- Holds two gear plates parallel and in line, so that the countershaft's two bearings share one axis.
- The plates are 3 mm thick with 64 mm between their facing sides. Each has 6 mm reamed holes, with a 0.3 mm lead-in on the facing side, 50 mm across and 35 mm up or down from the countershaft.
- A gear wheel of 105 mm diameter turns about the countershaft between the plates.
- From outside, a flanged M4 × 12 screw at each end passes a 1.5 mm post wall and then the plate. It must clamp both against this part, with 2.5 kN.
- Indoors, dry. Eight a year, four to a set.

Four of these set the bearing alignment, so length and concentricity matter most. Each is turned from 8 mm bright 6061-T6 bar, 64 mm between shoulders, and anodised black.

The hole is 61 mm from the countershaft and the wheel's radius is 52.5 mm. A pillar of 4 mm radius therefore clears the teeth by 4.5 mm.

A 5.98 mm spigot at each end locates the plate. It is 2.8 mm long, 0.2 mm short of the plate's thickness, so the screw clamps the plate and not the spigot. The shoulder left outside the hole's lead-in is about 16 mm²; 2.5 kN on it gives 156 MPa, which 6061-T6 takes.

Both ends are tapped M4, 13.4 mm deep, so the 12 mm screw can't bottom.

The model, in build123d:

```python
"""Pillar."""

from build123d import *

TUBE = 15
LEAD_IN = 0.3
INNER_TOWER_X, OUTER_TOWER_X = 135, 220
CROSS_BEAM_LENGTH = OUTER_TOWER_X - INNER_TOWER_X - TUBE
PLATE = 3
PILLAR_D = 8
PILLAR_SPIGOT_D = 6
PILLAR_LENGTH = CROSS_BEAM_LENGTH - 2 * PLATE
PLATE_SCREW = 12
DRAW = 0.2  # the plate stands this much proud of the spigot inside it
SLIP_PLAY = 0.02


def turned(outside, inside=None):
    with BuildSketch(Plane.XZ) as half:
        with BuildLine():
            Polyline(*outside, *(inside or [(0, outside[0][1]), (0, outside[-1][1])])[::-1], close=True)
        make_face()
    revolve(half.sketch, Axis.Z)


def band(d, z0, z1, start=0.0, end=0.0):
    """A stretch of one diameter, with chamfers at its ends; negative ones open a bore."""
    r = d / 2
    return [(r - start, z0)] * bool(start) + [(r, z0 + abs(start)), (r, z1 - abs(end))] + [(r - end, z1)] * bool(end)


PILLAR = (band(PILLAR_SPIGOT_D - SLIP_PLAY, DRAW - PLATE, 0, start=LEAD_IN) + band(PILLAR_D, 0, PILLAR_LENGTH)
          + band(PILLAR_SPIGOT_D - SLIP_PLAY, PILLAR_LENGTH, PILLAR_LENGTH + PLATE - DRAW, end=LEAD_IN))


def thread_depths(pitch, screw):
    """How deep a blind hole for that screw is tapped, and drilled."""
    return round(screw + 2 * pitch, 1), round(screw + 3.6 * pitch, 1)


def tapped_ends(outline, d, pitch, screw, ends=2):
    tapped, drilled = thread_depths(pitch, screw)
    for end in (Plane.YX.offset(-outline[0][1]), Plane.XY.offset(outline[-1][1]))[:ends]:
        with Locations(end):
            CounterSinkHole(d / 2, d / 2 + 0.2, tapped, counter_sink_angle=90)
            Hole((d - pitch) / 2, drilled)


with BuildPart() as pillar:
    turned(PILLAR)
    tapped_ends(PILLAR, 4, 0.7, PLATE_SCREW)

result = pillar.part
```
